The aircraft's battery, 160 × 230 × 94 mm and 6.3 kg, lies on the hub plate under a small electronics deck. Between battery and plate, and again between battery and deck, there is a 3 mm gap. Fill both, so that the pack neither rattles nor rubs through its skin.

Six posts round the battery already stop it sideways; they leave it about 1 mm on each side. The plate has two windows, 120 × 84 mm, centred 52 mm either side of the battery's middle along its length. They are there for weight and should stay open. Under the deck stand the heads of four M3 screws, 5.7 mm wide and 1.65 mm high. Measured from the battery's middle, with x across it and y along it toward the tail, they lie at (20, 20), (−20, −60), (−41, 10) and (−75, −50) mm. A hard landing presses the battery down with about 700 N. The pad is bonded to plate or deck, never to the battery, which must lift out. Sixty a year.

Both gaps are 3 mm, so one pad serves above and below. Under the deck, whole foam would lie on the screw heads at (−41, 10) and (−75, −50), which would leave it 1.35 mm instead of 3 mm and press hard spots toward the battery's skin. So it has an 8 mm hole at each of these two places, about 1 mm clear of the head all round; both run out through the foam's edge. The other two heads stand in the openings. Cut in every pad, the holes keep it one part; below they do no harm, and under the deck the pad is bonded the way round that puts them over the heads. It is cut from 4 mm foam sheet and squeezed by a quarter when the deck is screwed down. That takes up the tolerance of battery and posts and keeps a steady grip.

The outline is 154 × 224 mm with 8 mm corners, 3 mm inside the battery's edge all round, so the foam stays clear of the posts when it spreads.

Two openings of 120 × 84 mm match the plate's windows. What remains is a frame 17 to 18 mm wide with a 20 mm bar across the middle, about 14,500 mm² in all. The landing's 700 N presses it with 0.05 MPa, which firm foam bears.

Cutting straight from sheet needs no die, which suits 60 a year.

The model, in CadQuery:

```python
"""Battery pad."""

import cadquery as cq

BATTERY = (160, 230, 94)
PAD_T = 4


length = BATTERY[0] - 6
width = BATTERY[1] - 6
t = PAD_T
r = 8
holes = [(8, -41, 10), (8, -75, -50)]  # diameter, x, y: room for two screw heads under the deck; both run out through an edge
windows = [(0, y, 120, 84, 12) for y in (-52, 52)]

blank = (
    cq.Workplane("XY")
    .box(length, width, t, centered=(True, True, False))
    .edges("|Z")
    .fillet(r)
)
for d, x, y in holes:
    blank = blank.cut(cq.Workplane("XY").center(x, y).circle(d / 2).extrude(t))
for x, y, w, h, corner in windows:
    window = cq.Workplane("XY").center(x, y).rect(w, h).extrude(t).edges("|Z").fillet(corner)
    blank = blank.cut(window)

result = blank
```
